This piece joins a robotic thumb's hollow hull to the magnet that it rolls on, an ellipsoid with half axes of 21.02 mm (x) and 7.6 mm whose centre is the datum, with y toward the thumb's tip and z the way it flexes. The hull's oval mouth starts at y 7.5, where it is 46 × 28.5 mm outside with a 1.5 mm wall, and has screw holes at y 11 with x and z of (−8, −14) and (−18.5, −10), which run in toward the middle at 9° and 39° to z, and a notch on its +z side, 6.2 mm wide and open from the mouth to y 12.2; round the magnet lies a 5 mm thick bar, 25 mm wide at its waist, which tilts 12.5° each way about x and must be stopped there. A flexor with up to 59 N passes at z 21, outside a hinge strip that reaches z 20 with its screws, and an extensor at z −8, each going on in a 2 mm guide tube; five are needed a year, for a dry room.

The load is mainly compression: the flexor's 59 N presses the thumb down on its magnet. Printed PLA is ample for that, and forms the hollow seat without a special cutter.

The piece is a plug with a saddle under it. The plug fills the hull's mouth from y 7.5 to 14, with a 0.1 mm bond line, and has pilot holes for the two screws. The saddle is 20 mm long and hollowed to the magnet's shape, again 0.1 mm larger for adhesive.

The saddle's faces slope at 12.5° from its middle. The bar therefore lies flat on one of them at each end of its tilt, instead of striking an edge.

A horn, 6 mm wide, reaches out to z 24 and carries the flexor clear of the hinge strip. Both tendon holes are 1.2 mm and widen to 2.1 mm, with a floor that the guide tube stands on. The piece is printed on its plug, with a support under the horn.

The part in build123d (millimetres):

```python
"""Thumb linkage. Carries the rolling magnet, plugs the hull, and holds the flexor out beyond the flexure."""

from functools import cache
from math import copysign, cos, pi, radians, sin
from build123d import *

SHEATH_SEAT = 2.1
CORD_HOLE = 1.2
FIT = 0.2
GLUE = 0.1
MAGNET_A, MAGNET_B = 21.02, 7.6
METACARPAL = 52.9
MP_FLEX = 15
MP_SIDE = -10
ROLL_RANGE = 12.5
BAR_L = 61
BAR_T = 5
FLEXOR_PORT = 21
EXTENSOR_PORT = -8
SADDLE_W = 20
SADDLE_Z = 12.5
HORN_W = 6
HORN_Z = 24
HORN_DEPTH = 12
HULL_ROWS = [(7.5, 46, 28.5), (16, 42, 27), (28, 31, 24), (42, 22.5, 21)]  # y, width, depth
HULL_KNEE, HULL_END_ROWS, HULL_WALL, HULL_FULL = (20, 20), [(12, 19.5, 19.5), (24, 19.5, 19)], 1.5, 2.4
HULL_MOUTH = HULL_ROWS[0][0]
PLUG_END = 14
HULL_SCREWS = [(-8, -14, 9), (-18.5, -10, 39)]
HULL_SCREW_Y = 11
HULL_SCREW_L = 6.5
GUIDE_SEATS = {FLEXOR_PORT: 9, EXTENSOR_PORT: HULL_MOUTH}  # y of the floor that each tendon guide stands on in the linkage
PILOT = {2.2: 1.7, 2.9: 2.3}  # for tapping screws
KNEE = Pos(0, METACARPAL, 0) * Rot(MP_FLEX, 0, 0) * Rot(0, 0, MP_SIDE)


def point(frame, x=0, y=0, z=0):
    return (frame * Pos(x, y, z)).position


def boss(d, start, end, mode=Mode.ADD):
    """A round boss from one point to another, on the part being built."""
    run = Vector(end) - Vector(start)
    add(Solid.make_cylinder(d / 2, run.length, Plane(start, z_dir=run)), mode=mode)


def bore(d, start, end):
    boss(d, start, end, Mode.SUBTRACT)


def outline(*corners, mode=Mode.ADD):
    """A polygon in the sketch being built, whichever way round its corners are listed."""
    area = sum(a[0] * b[1] - b[0] * a[1] for a, b in zip(corners, corners[1:] + corners[:1]))
    return Polygon(*(corners if area > 0 else corners[::-1]), align=None, mode=mode)


def oval(frame, width, depth, full):
    """A section across the frame's y; full is 2 for an ellipse, more for a squarer one."""
    bulge = lambda v: copysign(abs(round(v, 9)) ** (2 / full), v)
    turns = [2 * pi * (k + 0.5) / 16 for k in range(16)]
    points = [point(frame, width / 2 * bulge(sin(t)), 0, depth / 2 * bulge(cos(t))) for t in turns]
    return Wire([Edge.make_spline(points, periodic=True, parameters=list(range(17)))])


@cache
def ellipsoid(grow=0.0):
    half = Edge.make_ellipse(MAGNET_A + grow, MAGNET_B + grow, start_angle=0, end_angle=180)
    return Solid.revolve(Face(Wire([half, Edge.make_line(half @ 1, half @ 0)])), 360, Axis.X)


def roof(z):
    """How far a saddle's top lies from its magnet's axis: the tie bar meets it at each end of the roll."""
    return (BAR_T / 2 + abs(z) * sin(radians(ROLL_RANGE))) / cos(radians(ROLL_RANGE))


def saddle_section(back, front, depth):
    """Across the magnet, from z = back to z = front; depth is negative under the magnet."""
    with BuildSketch(Plane.YZ, mode=Mode.PRIVATE) as section:
        outline(*[(copysign(roof(z), depth), z) for z in sorted({back, 0, front})], (depth, front), (depth, back))
    return section.sketch


@cache
def hull_body(wall=0.0):
    """Metacarpal and proximal phalanx in one, bent at the fused MP joint; with a wall, the room inside."""
    half_knee = Pos(0, METACARPAL, 0) * Rot(MP_FLEX / 2, 0, 0) * Rot(0, 0, MP_SIDE / 2)
    rows = [(Pos(0, y - bool(wall and not k) * FIT, 0), w, h) for k, (y, w, h) in enumerate(HULL_ROWS)]
    rows += [(half_knee, *HULL_KNEE)] + [(KNEE * Pos(0, y - bool(wall and k) * 2 * HULL_WALL, 0), w, h) for k, (y, w, h) in enumerate(HULL_END_ROWS)]
    return Solid.make_loft([oval(frame, w - 2 * wall, h - 2 * wall, HULL_FULL) for frame, w, h in rows])


def hull_screws():
    return [Pos(x, HULL_SCREW_Y, z) * Rot(0, 180 + tilt, 0) for x, z, tilt in HULL_SCREWS]


with BuildPart() as linkage:
    with Locations((0, (HULL_MOUTH + PLUG_END) / 2, 0)):
        Box(BAR_L, PLUG_END - HULL_MOUTH, BAR_L)
    add(hull_body(HULL_WALL + GLUE), mode=Mode.INTERSECT)
    extrude(saddle_section(-SADDLE_Z, SADDLE_Z, HULL_MOUTH), amount=SADDLE_W / 2, both=True)
    extrude(saddle_section(0, HORN_Z, HORN_DEPTH), amount=HORN_W / 2, both=True)
    add(ellipsoid(GLUE), mode=Mode.SUBTRACT)
    for z, y in GUIDE_SEATS.items():
        bore(CORD_HOLE, (0, 0, z), (0, PLUG_END, z))
        bore(SHEATH_SEAT, (0, y, z), (0, PLUG_END, z))
    for seat in hull_screws():
        bore(PILOT[2.2], seat.position, point(seat, z=-HULL_SCREW_L - 1))

result = linkage.part
```
